The drill rig's turntable may make one whole turn and no more, or it winds up its hoses. A fixed stop would cost part of that turn, so we want a loose piece that a lug on the table carries over from one side to the other.

- Pivot: an upright 22 mm pin on the deck, 240 mm from the table's axis. Between its collar and its circlip are 20.5 mm, starting 2 mm above the deck.
- Lug: 30 mm round, 357 mm from the table's axis, its end 5 mm above the deck.
- Two blocks on the deck, one each side. Their flat faces lie 145 to 170 mm from the pivot, parallel to a line through it that is swung 14.9 degrees from the outward radius, and 15 mm beyond that line.
- At the stop, the lug stands on the outward radius and presses sideways with 19 kN, 113 mm along from the pivot.

Mud and water reach it. We need 100 a year.

The lug must end on the same radius from either side, which makes the turn exactly 360 degrees. At that point lug and block leave 15 mm each side of the swung line, so the arm is 30 mm wide with straight, parallel flanks.

It is 170 mm long from the pivot, to end level with the block; its rounded corner leaves 21 of the face's 25 mm to bear on. In the 20.5 mm room, a true 20 mm leaves half a millimetre to swing. Rolled plate can come up to a millimetre thicker, and then the circlip would not go on: where it measures over 20.2 mm, the top is faced down to 20 mm, 40 mm wide round the hole. The arm works as a beam between pin and block: 19 kN at 113 of 157.5 mm gives about 610 N·m, and over 20 x 30²/6 = 3,000 mm³ that is some 200 MPa. S355 carries it.

Round the pin it widens to a 44 mm hub, which leaves nearly 11 mm of wall round a 22.5 mm hole. The half millimetre of play lets it swing with dirt in the joint. It is plasma cut, drilled in a jig and tumbled; the outer corners are rounded 4 mm.

CAD program (build123d, mm):

```python
"""Stop dog. The turntable's lug swings it over against one of two blocks: so the table makes one whole turn and no more, and can't wind up the head's hoses.
The origin lies on the pin's axis at the dog's underside, 2 mm above the deck; the arm points along y."""

from build123d import *

DOG = (30, 170, 20)
DOG_HUB_D = 44
DOG_PIN = (22, 27)
DOG_PLAY = 0.5


def outline(*corners):
    """A flat face through (x, y) corners; a third number rounds that corner."""
    face = Face(Wire.make_polygon([c[:2] for c in corners]))
    for x, y, radius in (c for c in corners if len(c) > 2):
        face = face.fillet_2d(radius, [face.vertices().sort_by_distance((x, y, 0))[0]])
    return face if face.normal_at().Z > 0 else -face


def section(*corners):
    """Half the section of a round piece through (diameter, z) corners; a third number chamfers that corner."""
    points, path = [Vector(c[0] / 2, 0, c[1]) for c in corners], []
    for k, (corner, point) in enumerate(zip(corners, points)):
        near = points[k - 1], points[(k + 1) % len(points)]
        path += [point + (other - point).normalized() * corner[2] for other in near] if len(corner) > 2 else [point]
    return Face(Wire.make_polygon(path))


class Cut(BasePartObject):
    """A round cut down from each current location, by its section."""

    def __init__(self, *corners):
        super().__init__(Solid.revolve(section(*corners), 360, Axis.Z), mode=Mode.SUBTRACT)


class Through(Cut):
    def __init__(self, d, depth):
        super().__init__((0, 3), (d, 3), (d, -depth), (0, -depth))


width, length, thick = DOG
with BuildPart() as dog:
    with BuildSketch():
        Circle(DOG_HUB_D / 2)
        add(outline((-width / 2, 0), (width / 2, 0), (width / 2, length, 4), (-width / 2, length, 4)))
    extrude(amount=thick)
    with Locations((0, 0, thick)):
        Through(DOG_PIN[0] + DOG_PLAY, thick)

result = dog.part
```
